A clamp arm is closed by an M16 jack screw that pushes its tail upwards. This piece holds the screw and passes its force into the cradle's side plate.

Take as datum the point on the side plate's outer face level with the screw's axis. The plate is upright, 15 mm thick steel. It extends 14 mm to the right of the axis and about 100 mm to the left. The arm is 15 mm thick and moves in a plane parallel to the plate, between 15 and 30 mm from its face; the screw must push on the arm's middle. The tail's lower edge is 50 mm above the top of this piece, and a lock nut goes between.

The screw pushes with up to 17.4 kN. It is used outdoors near the sea. One is needed on each side of the cradle, 24 a year.

The piece is a short bracket in bending, flat enough to cut from plate: 15 mm S355, laser-cut, tapped, welded edge-on to the side plate, then galvanised with it. Zinc clogs the thread, so it is tapped again afterwards and greased.

The screw's hole is 22.5 mm from the face, under the arm's middle. M16 in 15 mm of steel has nearly one diameter of thread.

The ledge is 92 mm wide and stands out 50 mm. The hole is 14 mm off its middle, so 60 mm lies on the side where the side plate continues. With the 14 mm on the other side, 74 mm rests on the plate and can be welded. Bending there is 17,400 x 22.5 / (74 x 15² / 6) = 141 MPa, well under the 355 MPa yield.

The two outer corners have a radius of 10 mm, as people work beside them. The shape is the same from above and below, so one piece turned over serves both sides.

CAD program (build123d, mm):

```python
"""Ledge. The origin lies on the side plate's outer face, at half the ledge's thickness and 14 to the left of the screw's axis; y points away from the plate."""

import math
from build123d import *

FRAME_D = 1100
CRADLE_HALF, CRADLE_T, PAD_PLATE_T = FRAME_D / 2, 15, 15
LEDGE, LEDGE_AT = (92, 50, 15), (-484, 1710)
JAW_COLLAR = (60, 15)
JACK_X = -470


def mirrored(points):
    """A right half, and the left half that answers it."""
    return [*points, *((-p[0], *p[1:]) for p in reversed(points))]


def outline(points):
    """A face in XY through corners (x, y) or (x, y, radius)."""
    ends = []
    for before, here, after in zip(points[-1:] + points[:-1], points, points[1:] + points[:1]):
        p = Vector(*here[:2])
        if len(here) < 3:
            ends.append((p, None, p))
            continue
        a, b = (Vector(*before[:2]) - p).normalized(), (Vector(*after[:2]) - p).normalized()
        half, r = math.radians(a.get_angle(b)) / 2, here[2]
        ends.append((p + a * (r / math.tan(half)), p + (a + b).normalized() * (r / math.sin(half) - r), p + b * (r / math.tan(half))))
    edges = []
    for (start, middle, end), (following, _, _) in zip(ends, ends[1:] + ends[:1]):
        if middle is not None:
            edges.append(Edge.make_three_point_arc(start, middle, end))
        if (following - end).length > 1e-6:
            edges.append(Edge.make_line(end, following))
    return facing_up(edges)


def facing_up(edges):
    face = Face(Wire(edges))
    return face if face.normal_at().Z > 0 else -face


def rods(points, d, z0, z1, mode=Mode.ADD):
    with Locations(*[(x, y, (z0 + z1) / 2) for x, y in points]):
        Cylinder(d / 2, abs(z1 - z0), mode=mode)


def holes(points, d, z0, z1):
    rods(points, d, z0, z1, Mode.SUBTRACT)


JAW_Y = CRADLE_HALF + CRADLE_T + JAW_COLLAR[1]
JACK_Y = JAW_Y + PAD_PLATE_T / 2
JACK_HOLE = (JACK_X - LEDGE_AT[0], JACK_Y - CRADLE_HALF - CRADLE_T)

x = LEDGE[0] / 2
with BuildPart() as p:
    extrude(outline(mirrored([(x, 0), (x, LEDGE[1], 10)])), LEDGE[2] / 2, both=True)
    holes([JACK_HOLE], 16, -LEDGE[2], LEDGE[2])

result = p.part
```
